A pipetting head of 2.5 kg rides up and down the right side of this column, with its centre of mass 60 mm right of the column's middle and its tool 71 mm right; the column hangs from a carriage that brakes at 7 m/s² along y (x right, y back, z up). The carriage's face at x -220, from z 487 to 549, has 4 mm dowels at y -150, z 492 and 544, and passes M4 screws at y -160 and -140, z 494.5 and 541; on the right, at x -182, sits a 12 mm rail at y -162 with ten M3 screws every 25 mm from z 306. A lead screw at (-201, -150) runs inside, with a nut carrier 23 mm wide that reaches out to the rear over 200 mm of travel, a bearing housing 25.94 mm wide with M3 threads in its front at x -210 and -192, z 520, and an end guide from z 287 with M2.5 threads in its left side at y -160 and -140, z 291; 250 a year.

The nut carrier has to leave the column along the whole travel, so a closed tube is out. The column is an extruded channel, 38 mm square and 266 mm long, open to the rear, with 6 mm sides and a 4 mm front web.

An open section twists. Braking puts 2.5 x 7 x 60 = 1,050 N mm on it, which moves the tool by about 0.08 mm with the head at the bottom. This is gone once the axis rests, so I accept it.

Left face, channel, rail seat and a 1.5 mm shoulder behind the rail are milled true to each other. The channel is 26 mm wide, which leaves the bearing housing 0.03 mm a side, so the screw lies parallel to the rail. The 6 mm sides hold the M3 and M4 threads. Screws for housing and end guide are countersunk flush. Dowel holes are 4.02 mm, to slip on. A 2.8 mm hole in the front lets oil reach the lead screw. The outside is painted white; left face, channel, rail seat, shoulder, dowel holes and threads are masked and stay bare, since a coat of paint is thicker than their fits allow.

CAD program (CadQuery, mm):

```python
"""Column."""

import cadquery as cq

EDGE_WIDE, EDGE_HIGH = 2.5, 1.5  # milled shoulders that rails and blocks are set against
RAIL_15 = (15, 10, 40, 32, 58.8, 16, 25, 4)  # MGN15H
RAIL_12 = (12, 8, 25, 27, 45.4, 13, 20, 3.5)  # MGN12H
TUBE_X = (-281, -246)
SLIDE_X = (TUBE_X[1] + RAIL_15[5], TUBE_X[1] + RAIL_15[5] + 10)
COLUMN, COLUMN_FRONT, COLUMN_Z, COLUMN_WALL, COLUMN_WEB = 38, -170, (287, 553), 6, 4
COLUMN_X = (SLIDE_X[1], SLIDE_X[1] + COLUMN)
SCREW_AT = (SLIDE_X[1] + COLUMN / 2, -150)
Z_RAIL_Y = -162
Z_RAIL_FROM = 291
Z_RAIL_LONG = 256
Z_RAIL_END = 15
OIL_HOLE = (4, 390)  # right of the column's middle, and its height
DOWEL_SLIP = 0.02
SIDES = (-1, 1)
CLEARANCE = {2: 2.4, 2.5: 2.9, 2.9: 3.4, 3: 3.4, 4: 4.5, 5: 5.5, 6: 6.6}


def rail_holes(rail, long, end):
    return [end + k * rail[2] for k in range(int((long - end - 5) // rail[2]) + 1)]


# (z, y) on the left face
COLUMN_DOWELS = [(492, SCREW_AT[1]), (544, SCREW_AT[1])]
COLUMN_SCREWS = [(z, y) for y in (-160, -140) for z in (494.5, 541)]
Z_FOOT_SCREWS = [(COLUMN_Z[0] + 4, y) for y in (-160, -140)]
# (y, z) on the right face
Z_RAIL_SCREWS = [(Z_RAIL_Y, Z_RAIL_FROM + u) for u in rail_holes(RAIL_12, Z_RAIL_LONG, Z_RAIL_END)]
# (x, z) on the front face
HOUSING_SCREWS = [(SCREW_AT[0] + s * 9, 520) for s in SIDES]


def column_body():
    """An extruded channel; its left face, the channel itself, the rail's seat and the shoulder behind the rail are milled."""
    (left, right), front, back, w, edge = COLUMN_X, COLUMN_FRONT, COLUMN_FRONT + COLUMN, COLUMN_WALL, Z_RAIL_Y + RAIL_12[0] / 2
    body = (
        cq.Workplane("XY", origin=(0, 0, COLUMN_Z[0]))
        .polyline([
            (left, front), (right, front), (right, edge), (right + EDGE_HIGH, edge), (right + EDGE_HIGH, edge + EDGE_WIDE), (right, edge + EDGE_WIDE), (right, back),
            (right - w, back), (right - w, front + COLUMN_WEB), (left + w, front + COLUMN_WEB), (left + w, back), (left, back),
        ])
        .close()
        .extrude(COLUMN_Z[1] - COLUMN_Z[0])
    )
    middle = sum(COLUMN_Z) / 2
    for x, y, radius in ((left, front, 2), (right, front, 1), (right, back, 1), (left, back, 1)):
        body = body.edges(cq.selectors.NearestToPointSelector((x, y, middle))).fillet(radius)
    return body


left_face = cq.Workplane("ZY", origin=(COLUMN_X[0], 0, 0))
right_face = cq.Workplane("YZ", origin=(COLUMN_X[1], 0, 0))
front_face = cq.Workplane("XZ", origin=(0, COLUMN_FRONT, 0))

column = column_body()
column = column.copyWorkplane(left_face).pushPoints(COLUMN_DOWELS).hole(4 + DOWEL_SLIP, COLUMN_WALL)
column = column.copyWorkplane(front_face).pushPoints([(SCREW_AT[0] + OIL_HOLE[0], OIL_HOLE[1])]).hole(2.8, COLUMN_WEB)  # to oil the lead screw
column = column.copyWorkplane(left_face).pushPoints(COLUMN_SCREWS).hole(4, COLUMN_WALL)
column = column.copyWorkplane(right_face).pushPoints(Z_RAIL_SCREWS).hole(3, COLUMN_WALL)
column = column.copyWorkplane(front_face).pushPoints(HOUSING_SCREWS).cskHole(CLEARANCE[3], 2.24 * 3, 90, COLUMN_WEB)
column = column.copyWorkplane(left_face).pushPoints(Z_FOOT_SCREWS).cskHole(CLEARANCE[2.5], 2.24 * 2.5, 90, COLUMN_WALL)

result = column
```
